The domed top of a cleaning robot opens for filling. This is the fixed part behind the lid: it closes the top and carries the hinges. x across, y to the rear from the drive axle, z from the floor.

- It starts at the seam with the lid, whose middle line is y 143 (the lid ends at y 142.2), and ends with the body at y 374. The rear cover's upper edge is at z 589; behind y 256 it drops to z 574.
- Support: a steel beam, upper face z 586, with 5.5 mm holes at x ±135, y 190 and x ±180, y 168.
- Two friction hinges, 3.4 N m each: axis at y 143, z 637; leaves 4 mm thick, resting at z 630, with M5 holes at x ±26 and ±64, y 161.
- No fastening to the beam may show from above.
- Spilt water, wiping with detergent. 1,500 a year.

This piece is seen from above and has to match a lid, so it is injection-moulded ABS, 3 mm thick, drawn upwards and painted.

The hinges set the inside. Opening the lid puts 2 x 3.4 = 6.8 N m into four screws. It tips the leaves onto their rear edges, y 168, only 7 mm behind the screws: about 243 N each. Threads cut in ABS would wear with service, so each screw gets an M5 insert, 8 mm long, set by heat into an 11 mm boss. Round its 6 mm hole the pull is 1.6 MPa, which is little for ABS. A thin rib runs from each boss into the dome, so the torque does not flex a flat spot. The leaves lie on a level seat sunk into the dome at z 630.

Four bosses reach down to the beam and take 4.8 mm tapping screws from below, which keeps the top clean. They are cored, to limit sink marks under the paint.

The edge leaves 0.8 mm to the lid's seam line. Behind y 256 the rim steps down to z 575.

CAD program (CadQuery, mm):

```python
"""Rear rim."""

import math
import cadquery as cq

WALL = 3
GAP = 0.8  # from the seam's middle line to the rim; the lid keeps as far on its side
SEAM_Y = 88  # front shell meets rear shell; the body is widest here
LID_SEAM_Y = 143
TAIL_Y = 374
TOP_Z = 590
FLANK_DRAFT = 0.015
FRONT_FULLNESS, REAR_FULLNESS = (3.1, 5.2), (3, 3)  # exponents of the plan, across and along
BOSS_D, PILOT_D = 9.6, 3.9  # for 4.8 tapping screws
BEAM_Z = 586
DOME = [(1, 601), (0.86, 613), (0.68, 626), (0.48, 636), (0.27, 643), (0.06, 646)]  # share of the lid's plan, height
DOME_Y = -45
LID_LIP = (1.2, 2.5)
HINGE_X = 45
HINGE_PAD_Z = 630
HINGE_HOLES = (38, 36)
RIB_Z = 612
RIM_BOSSES = [(s * x, y) for x, y in ((135, 190), (180, 168)) for s in (-1, 1)]
TAIL_STEP = (256, 575)  # behind this the rim reaches down
Z = cq.Vector(0, 0, 1)

FLANK = 264 - 0.066 * (TOP_Z - 160)
NOSE = -401 + 0.178 * (TOP_Z - 200) - 20 - 24


def within(x, y, off):
    """Whether a point at the rim's height lies inside the skin, grown by off."""
    (n, m), reach = (FRONT_FULLNESS, SEAM_Y - NOSE) if y < SEAM_Y else (REAR_FULLNESS, TAIL_Y - SEAM_Y)
    along = abs(y - SEAM_Y)
    return (abs(x) / (FLANK + off - FLANK_DRAFT * along)) ** n + (along / (reach + off)) ** m < 1


def on_skin(way, off):
    """Where the line from the middle of the seam leaves the skin."""
    lo, hi = 0, 700
    for _ in range(30):
        mid = (lo + hi) / 2
        if within(way[0] * mid, SEAM_Y + way[1] * mid, off):
            lo = mid
        else:
            hi = mid
    return way[0] * lo, SEAM_Y + way[1] * lo


def plan(off, steps=56):
    """Points of the body's plan, all the way round from the nose."""
    turns = [math.radians(-90 + 360 * k / steps) for k in range(steps)]
    return [on_skin((math.cos(t), math.sin(t) * (1.6 if math.sin(t) < 0 else 1)), off) for t in turns]


def section(off, z, share=1):
    """The plan as a closed spline with even knots, so that lofts between such curves stay fair."""
    points = [cq.Vector(x * share, DOME_Y + (y - DOME_Y) * share, z) for x, y in plan(off)]
    edge = cq.Edge.makeSpline(points, periodic=True, parameters=list(range(len(points) + 1)))
    return cq.Wire.assembleEdges([edge])


def dome(wall):
    """Lid and rear rim as one body: a skirt, a bevel and the crown."""
    crown = [section(-6 - 0.3 * wall, z - wall, share) for share, z in DOME]
    skirt = [section(1.3 - wall, 560 - wall), section(-0.3 - wall, 595 - 0.7 * wall), crown[0]]
    return cq.Workplane(obj=cq.Solid.makeLoft(skirt, True)).union(cq.Workplane(obj=cq.Solid.makeLoft(crown)))


def lid_lip():
    proud, high = LID_LIP
    rings = [section(proud + 0.2, TOP_Z - 4), section(proud, TOP_Z + high)]
    span = (
        cq.Workplane("YZ")
        .polyline([
            (LID_SEAM_Y, TOP_Z - 5),
            (TAIL_STEP[0] - 5, TOP_Z - 5),
            (TAIL_STEP[0] - 6, TOP_Z + 5),
            (LID_SEAM_Y, TOP_Z + 5),
        ])
        .close()
        .extrude(300, both=True)
    )
    return cq.Workplane(obj=cq.Solid.makeLoft(rings, True)).intersect(span)


def hinge_pad(grow):
    w, h, r = 154 + 2 * grow, 58 + 2 * grow, 5 + grow
    low = HINGE_PAD_Z - grow
    bottom = cq.Sketch().rect(w, h).vertices().fillet(r)
    top = cq.Sketch().rect(w + 6, h + 6).vertices().fillet(r)
    return (
        cq.Workplane("XY", origin=(0, LID_SEAM_Y, low))
        .placeSketch(bottom, top.moved(cq.Location(cq.Vector(0, 0, 660 - low))))
        .loft(ruled=True)
    )


def hinge_rib(x):  # it leads the hinge's torque into the crown
    return (
        cq.Workplane("XZ", origin=(0, 310, 0))
        .polyline([(x - 0.65, RIB_Z), (x + 0.65, RIB_Z), (x + 1, 650), (x - 1, 650)])
        .close()
        .extrude(200)
    )


def boss(at, length, d=BOSS_D):
    """A screw boss from its seat to the wall, with half a degree of draft."""
    return cq.Workplane(obj=cq.Solid.makeCone(d / 2, (d + 0.018 * length) / 2, length, at, Z))


def pilot(at, length, d=PILOT_D):
    return cq.Workplane(
        obj=cq.Solid.makeCone((d + 0.12) / 2, (d + 0.11 - 0.019 * length) / 2, length + 0.5, at - Z * 0.5, Z)
    )


hinge_holes = [
    (s * HINGE_X + k * HINGE_HOLES[0] / 2, LID_SEAM_Y + HINGE_HOLES[1] / 2) for s in (-1, 1) for k in (-1, 1)
]

outside = dome(0).union(lid_lip()).cut(hinge_pad(0))
outside = outside.cut(
    cq.Workplane("XY", origin=(0, 0, HINGE_PAD_Z + 1)).pushPoints(hinge_holes).circle(3).extrude(-11)
)  # for M5 heat-set inserts

# The room inside the shell, less its hinge pad, ribs and screw bosses
inner = dome(WALL)
room = inner.cut(hinge_pad(WALL))
for x, y in hinge_holes:
    room = room.cut(boss(cq.Vector(x, y, HINGE_PAD_Z - 12), 11, 11)).cut(hinge_rib(x))

# Each screw boss is cored down to the wall
for x, y in RIM_BOSSES:
    seat = cq.Vector(x, y, BEAM_Z)
    inside_line = cq.Edge.makeLine(seat, seat + Z * 100).intersect(inner.val())
    reach = max(v.Z for v in inside_line.Vertices()) - BEAM_Z
    room = room.cut(boss(seat, reach + 6)).union(pilot(seat, reach + 0.2))

y, z = TAIL_STEP
trim = (
    cq.Workplane("YZ")
    .polyline([
        (LID_SEAM_Y + GAP, 720),
        (LID_SEAM_Y + GAP, TOP_Z),
        (y - 1.5, TOP_Z),
        (y + 2.6, z + 0.4),
        (440, z),
        (440, 720),
    ])
    .close()
    .extrude(300, both=True)
    .edges(cq.selectors.NearestToPointSelector((0, y + 2.6, z + 0.4)))
    .fillet(8)
)
trim = trim.union(
    cq.Workplane("XY", origin=(-205, LID_SEAM_Y + 12, BEAM_Z - 2))
    .box(410, 215 - (LID_SEAM_Y + 12), 600 - (BEAM_Z - 2), centered=False)
)

# A moulded shell: its outside, less its inside, trimmed to its edge
result = outside.cut(room).intersect(trim)
```
